In an automatic gear hobbing machine, a fixed disc shears the burr off each gear's lower end while the gear turns. This arm carries the disc's holder and lets the operator set it. x and y run from the work's axis, z from the table's face.

- Upright post, 28 mm across, at x 118, y -310 mm, bare from z -45 to 130 mm.
- Holder's foot, 24 x 36 mm (x by y), centred on x 76, y -88 mm, with its underside at z 108 mm. It has two M6 screws, 16 mm apart along y.
- The disc sits at x 44, y -26 mm, 0.1 mm under the gear.
- Height and angle are set by hand without tools, at least 50 mm up and down.
- The hob's outer bearing comes as far as x 45 mm.
- The table's bearing cap has its flat top at z -35 mm, out to 97 mm from the work's axis.
- The burr's force on the disc is not yet known.
- Dry steel chips and dust.
- 60 a year.

With only 0.1 mm between disc and gear, the arm must be stiff up and down and stay where it is set. I mill it from one block of C45, so there is no joint between eye and riser.

The beam stands 45 mm high and about 24 mm wide. That makes it (45/24)² = 3.5 times as stiff vertically as the same bar laid flat.

The eye is bored to 28.05 mm, so it slides on the post by hand. An M10 thread through its 12 mm front wall takes a clamping lever, whose stud presses the post against the back of the eye. The thread lies at half the eye's height, so clamping does not tip the arm. Whether this grip withstands the burr's force is to be tested.

A riser of 24 x 36 mm lifts the holder from z 60 to 108 mm. The eye can therefore sit low on the post, with 70 mm of travel above it. Below it the post leaves 60 mm, but the arm's inner corner, 96 mm from the work's axis, meets the bearing cap after 15 + 35 = 50 mm. That is just the travel needed, with nothing to spare.

The model, in FreeCAD:

```python
"""Deburring arm. Here z runs from the floor, 980 mm below the table's face."""

import math

import FreeCAD as App
import Part
from FreeCAD import Vector

REAR = Vector(0, 1, 0)
UP = Vector(0, 0, 1)


def inset(pair, by):
    return pair[0] + by, pair[1] - by


def mid(pair):
    return (pair[0] + pair[1]) / 2


def rounded(outline):
    """A face from corners (u, v, radius)."""
    points = [Vector(u, v, 0) for u, v, r in outline]
    arcs = []
    for i, (u, v, r) in enumerate(outline):
        corner = points[i]
        back = (points[i - 1] - corner).normalize()
        ahead = (points[(i + 1) % len(points)] - corner).normalize()
        inward = (back + ahead).normalize()
        half = back.getAngle(ahead) / 2
        reach = r / math.tan(half)
        middle = corner + inward * (r / math.sin(half) - r)
        arcs.append((corner + back * reach, middle, corner + ahead * reach))
    edges = []
    for i, (start, middle, end) in enumerate(arcs):
        edges.append(Part.Arc(start, middle, end).toShape())
        edges.append(Part.LineSegment(end, arcs[(i + 1) % len(arcs)][0]).toShape())
    return Part.Face(Part.Wire(edges))


POST_AT = (118, -310)
POST_D = 28
ARM_Z = (995, 1040)
LEVER_Y, RISER_X, RISER_Y, HOLDER_Z = POST_AT[1] - 26, (64, 88), (-106, -70), (1088, 1105)
SCREW_D, SCREW_LENGTH, SCREW_PITCH = 6, 20, 1
SCREW_GRIP = 10  # from under the head to the tapped piece
TAPPED = SCREW_LENGTH - SCREW_GRIP + 3 * SCREW_PITCH
LEVER_HOLE_D, LEVER_HOLE_DEPTH = 10, 16

(x, y), (left, right), (near, far) = POST_AT, RISER_X, RISER_Y

arm = rounded([
    (x - 25, LEVER_Y, 4),
    (x + 25, LEVER_Y, 4),
    (x + 25, y + 26, 4),
    (x - 3, y + 26, 12),
    (right, near - 8, 30),
    (right, far, 3),
    (left, far, 3),
    (left, near - 8, 30),
    (x - 25, y, 30),
]).extrude(UP * (ARM_Z[1] - ARM_Z[0]))
arm.translate(UP * ARM_Z[0])

riser_height = HOLDER_Z[0] - ARM_Z[1]
riser = Part.makeBox(right - left, far - near, riser_height, Vector(left, near, ARM_Z[1]))
upright = [e for e in riser.Edges if abs(e.CenterOfMass.z - mid((ARM_Z[1], HOLDER_Z[0]))) < 0.01 and e.BoundBox.ZLength > riser_height - 0.01]
riser = riser.makeFillet(3, upright)
arm = arm.fuse(riser).removeSplitter()

holes = [
    Part.makeCylinder((POST_D + 0.05) / 2, 60, Vector(x, y, ARM_Z[0]), UP),
    Part.makeCylinder(LEVER_HOLE_D / 2, LEVER_HOLE_DEPTH, Vector(x, LEVER_Y, mid(ARM_Z)), REAR),
]
for screw_y in inset(RISER_Y, 10):
    holes.append(Part.makeCylinder(SCREW_D / 2, TAPPED, Vector(mid(RISER_X), screw_y, HOLDER_Z[0] - TAPPED), UP))
for hole in holes:
    arm = arm.cut(hole)

result = arm.removeSplitter()
Part.show(result)
```
